The tail of a drone plugs into its booms, and one M5 bolt through each joint keeps it there. The inner tube is thin carbon and would collapse under the bolt. Something inside it must take the squeeze. Datum: the tube's axis along z, the bolt along y, mm.
- Tube bore: 37, for a bonded fit.
- The bolt crosses the axis at z 0 and is tightened to about 2 kN.
- A servo lead 4.5 thick runs along the tube past the bolt. It may lie on either side.
- It slides in from the tube's open end, which is 88 from the bolt.
- As light as is practical, and proof against damp.
- 120 a year.

A plug that fills the bore supports the tube's wall all round, where a plain spacer would load it at two spots. It is 36.84 mm across, which leaves a bond line of 0.08 mm, and 24 mm long.

PA12 is strong enough. Halfway along the bolt about 475 mm² of material remains beside the three holes, so 2 kN makes some 4 MPa. Printing forms the crossing holes with no set-ups, and the nylon won't corrode against carbon.

The lead gets an 8 mm hole, 10 mm off the axis, with a twin on the other side, so the block can't be fitted the wrong way round. More than 3 mm of nylon keeps the lead off the bolt's 5.5 mm hole. Both ends are chamfered 1 mm, to start easily and not scrape off the glue.

CAD program (build123d, mm):

```python
"""Crush block. Bonded in the tail tube, so that the bolt clamps through solid material; the servo's lead passes on either side."""

from build123d import *

GLUE = 0.08  # bond line
M5_HOLE = 5.5
TAIL_TUBE_D = 40
CRUSH_LENGTH, CRUSH_CABLE_X = 24, 10
DOWN = (Align.CENTER, Align.CENTER, Align.MAX)
CUT = Mode.SUBTRACT


def holes(spots, d, depth=None, z=0):
    """Drills the piece in hand along z: through, or from z down."""
    with Locations(*[(x, y, z) for x, y in spots]):
        Cylinder(d / 2, depth or 2000, align=DOWN if depth else (Align.CENTER,) * 3, mode=CUT)


with BuildPart() as part:
    Cylinder((TAIL_TUBE_D - 3) / 2 - GLUE, CRUSH_LENGTH)
    chamfer(part.edges().filter_by(GeomType.CIRCLE), 1)
    holes([(-CRUSH_CABLE_X, 0), (CRUSH_CABLE_X, 0)], 8)
    Cylinder(M5_HOLE / 2, TAIL_TUBE_D, rotation=(90, 0, 0), mode=CUT)

result = part.part
```
